We need the fixed axle for a toothed belt's return wheel, which also sets the belt's tension. Heights count from its seat, the floor of a recess 20 mm wide and 2 mm deep in an aluminium wall. A 10 mm hole goes through the 6 mm of wall left there. The hole and recess are centred 1.5 mm to one side of the belt's centre line.

The wheel comes with two ball bearings of 5 mm bore. Their inner rings and spacer form a stack from 2.8 to 22.3 mm; the rest of the wheel lies between 3.3 and 21.9 mm, and none of it may rub. The belt's middle is at 12.6 mm, where its two runs together pull with up to 390 N. A slide passes over at 27 mm, and a fixed polyurethane buffer, 10 mm thick, reaches over the axle with its underside at 24.5 mm.

The wheel must shift at least 1 mm each way along the belt, and be set and locked from behind the wall. Dry indoor use; 1,200 a year.

The pull bends the axle most where it leaves its flange: 390 N × 9.8 mm / 12.1 mm³ = 315 MPa. Mild steel would yield, so it is 42CrMo4, turned from bar and blackened.

The hole's offset suggests the adjuster. The neck in the hole is an eccentric of 9.85 mm, milled 1.5 mm off the wheel's axis, so turning the axle moves the wheel 1.5 mm each way. The 16 mm flange stays inside the recess as it swings (8 + 1.5 = 9.5 mm against 10). It is 2.8 mm high and touches only the inner ring.

The neck is 5 mm long in 6 mm of wall, so an M6 lock nut and wide washer clamp the wall and not the neck. Two flats, 4 mm across, stand out beyond the nut and hold the setting while it is tightened. A groove at 22.35 mm takes a retaining clip over the bearings, and the axle ends at 24.4, under the slide and only 0.1 mm under the buffer. A touch there does no harm, as the axle doesn't turn.

CAD program (build123d, mm):

```python
"""Idler axle."""

import math
from build123d import *

def both(*sizes):
    return [sign * size for size in sizes for sign in (-1, 1)]


AXLE_D, AXLE_FLANGE_D, AXLE_FLANGE_H, AXLE_STUD, AXLE_TOP = 4.98, 16, 2.8, 19, 24.4
AXLE_HOLE = 10
AXLE_NECK_D = 9.85
AXLE_NECK_L = 5
AXLE_THROW = 1.5
AXLE_FLATS = 4
AXLE_FLATS_L = 3.5
CLIP_Z, CLIP_D, CLIP_GROOVE = 22.35, 4, 0.75  # DIN 6799


def block(xs, ys, zs, mode=Mode.ADD):
    """A box between two values each of x, y and z."""
    with Locations((min(xs), min(ys), min(zs))):
        Box(abs(xs[1] - xs[0]), abs(ys[1] - ys[0]), abs(zs[1] - zs[0]), align=Align.MIN, mode=mode)


def outline(points, mirrored=False, voids=(), corners=(), radius=1):
    """A section from its corners, or from those of its right half; voids are (x0, x1, y0, y1), and the corners named are rounded."""
    if mirrored:
        points = points + [(-x, y) for x, y in reversed(points)]
        corners = [*corners, *((-x, y) for x, y in corners)]
    if sum(a[0] * b[1] - a[1] * b[0] for a, b in zip(points, points[1:] + points[:1])) < 0:
        points = points[::-1]
    with BuildSketch(mode=Mode.PRIVATE) as sketch:
        Polygon(*points, align=None)
        if corners:
            fillet([v for v in sketch.vertices() if any(math.dist((v.X, v.Y), c) < 0.01 for c in corners)], radius)
        for x0, x1, y0, y1 in voids:
            with Locations(((x0 + x1) / 2, (y0 + y1) / 2)):
                RectangleRounded(abs(x1 - x0), abs(y1 - y0), 2, mode=Mode.SUBTRACT)
    return sketch.sketch


def turned(profile):
    """A round body about z from (diameter, z) points."""
    revolve(Plane.XZ * outline([(d / 2, z) for d, z in profile]), Axis.Z)


def axle_profile():
    d, groove_top, neck = AXLE_D, CLIP_Z + CLIP_GROOVE, AXLE_HOLE + 2 * AXLE_THROW + 0.5
    return [(0, -AXLE_STUD), (4.6, -AXLE_STUD), (6, 0.7 - AXLE_STUD), (6, -AXLE_NECK_L - 2), (4.6, -AXLE_NECK_L - 2), (4.6, -AXLE_NECK_L), (neck, -AXLE_NECK_L), (neck, 0), (AXLE_FLANGE_D, 0), (AXLE_FLANGE_D, AXLE_FLANGE_H),
            (d, AXLE_FLANGE_H), (d, CLIP_Z), (CLIP_D, CLIP_Z), (CLIP_D, groove_top), (d, groove_top), (d, AXLE_TOP - 0.4), (d - 0.8, AXLE_TOP), (0, AXLE_TOP)]


with BuildPart() as axle:
    turned(axle_profile())
    with BuildSketch():
        with Locations((0, -AXLE_THROW)):
            Circle(AXLE_FLANGE_D)
            Circle(AXLE_NECK_D / 2, mode=Mode.SUBTRACT)
    extrude(amount=-AXLE_NECK_L, mode=Mode.SUBTRACT)
    for side in (-1, 1):
        block(both(AXLE_HOLE), (side * AXLE_FLATS / 2, side * AXLE_HOLE), (-AXLE_STUD, AXLE_FLATS_L - AXLE_STUD), Mode.SUBTRACT)

result = axle.part
```
